Inside a robot joint, two wiring harnesses must be held so that their twisting doesn't reach the plugs on the circuit board.

- Support: three M3 standoffs of equal height at radius 42, at 0, 120 and 240° about the joint's axis.
- One harness comes up on the axis, the other at radius 47.5 and −24°. Both are 4.4 mm bundles of loose cores, none over 2.1 mm thick.
- Each is gripped by a slit rubber grommet, 11 mm across, made for a 7 mm hole in a 1.5 mm panel.
- The harnesses arrive finished, with a plug of 17 × 5.2 × 7 mm already on.
- The casting's wall lies at radius 54.5.
- Load: the twist of the bundles and a tug by hand.
- For 1,000 arms with two such joints, 2,000 are needed a year.

The standoffs are level, so a flat plate does the job without a bend. I cut it by laser from 1.5 mm aluminium 5052, the thickness that the grommets fit.

Three arms, 7 mm wide, run from the standoffs to a 16 mm hub with the first eye. A tab beside the 0° arm carries the second eye and ends at radius 53.5, 1 mm inside the casting.

The plugs can't pass a 7 mm eye: their smallest section is 5.2 × 7 mm, or 8.7 mm across the corners. So each eye has a mouth 3.5 mm wide to the side. The cores go in a few at a time, and the grommet then closes round them and keeps them in. The inner corners between the arms are rounded to 2 mm.

CAD program (build123d, mm):

```python
"""Large cable bracket."""

import math
from types import SimpleNamespace
from build123d import *

RATIO, EFFICIENCY = 101, 0.75  # flexspline held, circular spline driven
LEAD_IN = 0.5
CLEAR = {2.5: 2.9, 3: 3.4, 4: 4.5, 8: 9}
BAND_T = 1.2
PILOT = 2  # depth of the pilots in the stack
MOTOR_FLANGE = 3
PLATE_LIP = 1.2
BACK_LIP = 3
MAGNET_OVER = 2
WINDING_ROOM = 1.5
POSTS = 3
POST_M = 3
MIDDLE_POST = 10
BOARD_T = 1.6
BRACKET_T, BRACKET_ARM, BRACKET_HUB = 1.5, 7, 16
STAR_T = 1.5
SLIP_WASHER_T = 0.8
LINING_T = 0.5
SOLENOID_L = 10
SOLENOID_AXIS = 7.5
SOLENOID_SUNK = 4
GUIDE_L = 4
ENCODER_T = 1.5
ENCODER_HUB = 4
READER_H = 1
READER_GAP = 0.5
RIB_ROOM = 0.5
FET_H = 1
PAD_SQUEEZED = 0.8
BIG_FET = SimpleNamespace(part="CSD19532Q5B", milliohms=4.9, l=6, w=5, row=6.2, aside=5.7, grams=0.1)
RISER_AT = -24
CAN_PAIR, STOP_PAIR = (1.4, "green plastic"), (1.4, "yellow plastic")  # twisted, each of two 0.08 mm2 cores
ARM_BUS = SimpleNamespace(d=4.4, bend=9, cores=[(2.1, "red plastic"), CAN_PAIR, (2.1, "black plastic"), STOP_PAIR])
ARM_PHASES = SimpleNamespace(d=4.6, bend=8.5, cores=[(2.1, "orange plastic")] * 3)


class Size(SimpleNamespace):
    """One size of joint. Its z runs from the output to the cap and is 0 on the axis of the branch, which points along x."""

    def __init__(self, **sizes):
        super().__init__(**sizes)
        # The reducer is sold as gear_nm at 2000 rpm, and may carry "mean" all day; the joint's rating is that or the motor's, whichever is less.
        self.rated = min(self.mean, math.floor(self.motor_nm * RATIO * EFFICIENCY))
        self.band_w = self.branch - self.bend
        self.band_r = self.r - BAND_T
        self.spigot_l = self.band_w - LEAD_IN
        self.z_face = -self.end - self.gap  # the next limb's collar bears here
        self.z_out = -self.end - PILOT  # circular spline on the output flange
        self.z_web = self.z_out - self.web
        self.z_rollers = self.z_out + self.spline_w
        self.z_case = self.z_rollers + 1
        self.z_brim = self.z_case + self.rollers_w
        self.z_plate = self.z_brim + self.plate_t
        self.z_motor = self.z_plate + self.plate_t
        self.z_seat = self.z_motor + MOTOR_FLANGE
        self.z_nose = self.z_out + 1  # front end of the rotor shaft
        self.z_clip = self.z_nose + self.clip.edge
        self.z_cam = self.z_clip + self.clip.t + 0.1
        self.z_wave = self.z_plate + 1  # nested wave washers, stronger than the wave generator's thrust
        self.z_front = self.z_wave + self.wave.high + (self.wave.count - 1) * self.wave.t  # front bearing
        self.z_seal = self.z_wave - PLATE_LIP
        self.z_stack = self.z_wave + self.ball_w + WINDING_ROOM + self.winding
        self.z_magnets = self.z_stack + self.stack + MAGNET_OVER
        self.z_wall = self.z_stack + self.stack + self.winding + WINDING_ROOM
        self.z_back = self.z_wall + self.back_t
        self.z_lip = self.z_back - BACK_LIP
        self.z_rear = self.z_lip - self.ball_w  # rear bearing; it locates the rotor, and so keeps the encoder's gap
        self.z_pocket = self.z_back - SOLENOID_SUNK
        self.z_star = self.z_pocket + SOLENOID_AXIS - STAR_T / 2
        self.z_slip = self.z_star - LINING_T - SLIP_WASHER_T
        self.z_disc = self.z_star + STAR_T + LINING_T + SLIP_WASHER_T
        self.z_lock = self.z_disc + self.disc.high + self.clip.t  # back of the brake's circlip
        self.z_board = self.z_back + self.rib_h
        self.z_sink = self.z_board - FET_H - PAD_SQUEEZED
        self.z_tail = self.z_board - READER_H - READER_GAP - ENCODER_T
        self.z_parts = self.z_board + BOARD_T
        self.z_ring = self.z_parts + READER_H + READER_GAP
        self.z_tube = self.z_ring + ENCODER_T + ENCODER_HUB
        self.z_bracket = self.z_parts + MIDDLE_POST
        self.rib_in, self.rib_out = self.star_r + RIB_ROOM, self.pilot_r - 1
        self.solenoid_r = self.rib_in + GUIDE_L + SOLENOID_L / 2
        # The star slips at 189, 98 and 33 N m at the joint: over what gravity asks (114, 55, 14), and under the reducer's peak.
        self.lining = (self.shaft_r + 0.25, self.disc.od / 2)


ARM_GROMMET = SimpleNamespace(name="Arm grommet", hole=7, free=4, loom=ARM_BUS, od=11, lip=1.5, grams=0.4)
SHAFT_25 = dict(  # what sits on the rotor shaft of the large and medium joints
    kit="Arm", shaft_r=12.5, shoulder_r=14.2, flats=23, cam_flats=23, bush_r=9.5, bush_l=15, tube_r=7.5, tube_wall=1.5, tube_seal_r=10.5,
    ball="6805", ball_r=18.5, ball_w=7, ball_split=14.5, lip_r=16.5, seal_r=20, back_t=11,
    wave=SimpleNamespace(od=36.6, bore=31, t=0.4, high=1.8, newtons=60, count=3),
    clip=SimpleNamespace(t=1.2, lug=4.4, back=3, hole=2, wide=4, groove=23.9, gap=4.2, edge=1.7),
    star_r=21, star_teeth=4, tooth_w=4, rib_h=13, disc=SimpleNamespace(od=35, bore=25.4, high=0.7),
    phases=ARM_PHASES, window=SimpleNamespace(l=17, w=8, aside=1), bus_plug="Power", motor_plug="Phase", bus_amps=16, amps_on=4, riser_grommet=ARM_GROMMET, cooled=True)
LARGE = Size(
    name="Large", r=59, end=61, gap=7, bend=61, branch=72,
    seam=(41.5, 22), crease=(58.5, 49.5, 17), ledge=(55.5, 62.5, 8), top=(46, 73.5, 6), crown=(40, 7), cap_pcr=51, cap_screws={45: 10, 135: 25, 225: 25, 315: 10},
    wall=4.5, collar_r=50, spigot_bore_r=42.5, radial=(12, 4, 14), web=8, pilot_r=47, seat_h=12, shelf=48,  # screws: count, M, length
    case_r=55, case_pcr=51, case=(12, 4, 40), spline_r=42.5, out_pcr=38.5, out=(12, 4, 25),
    gear=25, teeth_r=31.75, spline_w=10, rollers_r=45, rollers_w=20, plate_t=3, brim_r=40, cam_w=7,
    stator_r=42.5, stack=23, winding=5.5, rim=2.2, gap_r=31.5, drum_r=25.5, drum_holes=(8, 19.5, 8), lead_r=36, knob_l=17,
    board_r=47.5, post_r=42, plug_r=33, riser_r=47.5, bridge_r=34, fet=BIG_FET, link_capacitors=10, grommet=ARM_GROMMET,
    disc_t=0.5, disc_free=1.25, disc_newtons=155, gear_nm=87, mean=140, peak=204, motor_nm=2.4, wound="delta, 18 A, 2750 rpm", motor_amps=14,
    grams=dict(outer=430, inner=420, spline=180, flex=140, cam=140, stack=291, windings=170, magnets=191), **SHAFT_25)


def polar(radius, angle, z=0):
    return Vector(radius * math.cos(math.radians(angle)), radius * math.sin(math.radians(angle)), z)


def cable_bracket_sketch(j):
    """Three arms with an eye on the axis, and a tab with a second eye where the harness goes down to the branch."""
    post, riser = polar(j.post_r, 0), polar(j.riser_r, RISER_AT)
    with BuildSketch() as bracket:
        Circle(BRACKET_HUB / 2)
        with PolarLocations(j.post_r / 2, POSTS):
            SlotCenterToCenter(j.post_r, BRACKET_ARM)
        fillet(bracket.vertices().filter_by(lambda v: math.hypot(v.X, v.Y) < j.post_r / 2), 2)
        SlotCenterPoint((post + riser) / 2, riser, BRACKET_ARM)
        with Locations(riser):
            Circle(j.riser_grommet.od / 2 + 0.5)
        for grommet, radius, angle, mouth in ((j.grommet, 0, 0, 180), (j.riser_grommet, j.riser_r, RISER_AT, -90)):
            with Locations(Rot(0, 0, angle) * Pos(radius, 0, 0) * Rot(0, 0, mouth)):
                Circle(grommet.hole / 2, mode=Mode.SUBTRACT)
                Rectangle(grommet.od + 2, grommet.hole / 2, align=(Align.MIN, Align.CENTER), mode=Mode.SUBTRACT)  # the cores go in sideways, with their plug on
        with PolarLocations(j.post_r, POSTS):
            Circle(CLEAR[POST_M] / 2, mode=Mode.SUBTRACT)
    return bracket.sketch


j = LARGE

with BuildPart() as bracket:
    extrude(cable_bracket_sketch(j), BRACKET_T)

result = bracket.part
```
